The electrics of a control box are to be wired on the bench and put in as one unit. You design what they sit on. The box is 293 mm wide inside, with its ceiling 196.5 mm above the floor's underside, from which heights are measured; a battery, with its strap and terminals, fills the lowest 60 mm. Two earth studs stand 12 mm in from the left wall, 104 and 142 mm up, and your part must pass them on its way to the back. Four M4 threaded posts hold your part 6.5 mm off the back wall, 126 mm either side of centre and 86 and 180 mm up.

It carries, all on M3 screws:
- a power supply, 56 × 50 mm, ears 66 mm apart
- two fuse terminals, 36 × 14 mm, ears 46 mm apart
- a vacuum switch, 22 × 40 mm, with its hose port at the bottom and ears 32 mm apart across and 20 mm in height, the left one higher
- a circuit board, 110 × 70 mm, holes 100 × 60 mm apart, held clear of the metal.

Mains comes in at the top left. One per box, 100 boxes a year.

A flat plate is enough for these light parts. I laser cut it from 2 mm galvanised sheet, which needs no coating, so the job is one cut and the pressing in of bought nuts and standoffs.

It measures 266 × 110 mm with 4 mm corner radii. That leaves 13.5 mm at each side of the box, which passes the earth studs with 1.5 mm to spare, and its lower edge is 78 mm up, clear of the battery. Four 4.5 mm holes match the posts.

The power supply goes on the left, near the mains, with one fuse up beside it. The board takes the right side, with the other fuse below it. The vacuum switch sits low near the middle, so its hose can leave downward. Their eight ear holes are 4.2 mm, for M3 clinch nuts, and four more take the board's standoffs. Everything then screws on from the front.

CAD program (OpenSCAD, mm):

```openscad
// Mounting plate.

$fn = 96;

CLEAR_M4 = 4.5;
CLINCH_M3 = 4.2;  // hole
STANDOFF_M3 = 4.2;  // hole
PLATE_W = 266;
PLATE_H = 110;
PLATE_T = 2;
PLATE_V = 133;
PLATE_R = 4;
PLATE_SCREWS = [for (u = [-126, 126], v = [86, 180]) [u, v]];
SUPPLY_AT = [-84, 116];
SUPPLY_EARS = [[-33, 0], [33, 0]];
FUSE_AT = [-23, 162];
BATTERY_FUSE_AT = [78, 92];
FUSE_EARS = [[-23, 0], [23, 0]];
SENSOR_AT = [-22, 101];
SENSOR_EARS = [[-16, 10], [16, -10]];
BOARD_AT = [64, 143];
BOARD_SCREWS = [for (u = [-50, 50], v = [-30, 30]) [u, v]];

module rounded_rectangle(width, depth, radius) {
    offset(r = radius)
        square([width - 2 * radius, depth - 2 * radius], center = true);
}

module holes(d, places) {
    for (place = places)
        translate(place)
            circle(d = d);
}

linear_extrude(PLATE_T)
    difference() {
        translate([0, PLATE_V])
            rounded_rectangle(PLATE_W, PLATE_H, PLATE_R);
        holes(CLEAR_M4, PLATE_SCREWS);
        translate(BOARD_AT) holes(STANDOFF_M3, BOARD_SCREWS);
        translate(SUPPLY_AT) holes(CLINCH_M3, SUPPLY_EARS);
        translate(FUSE_AT) holes(CLINCH_M3, FUSE_EARS);
        translate(BATTERY_FUSE_AT) holes(CLINCH_M3, FUSE_EARS);
        translate(SENSOR_AT) holes(CLINCH_M3, SENSOR_EARS);
    }
```
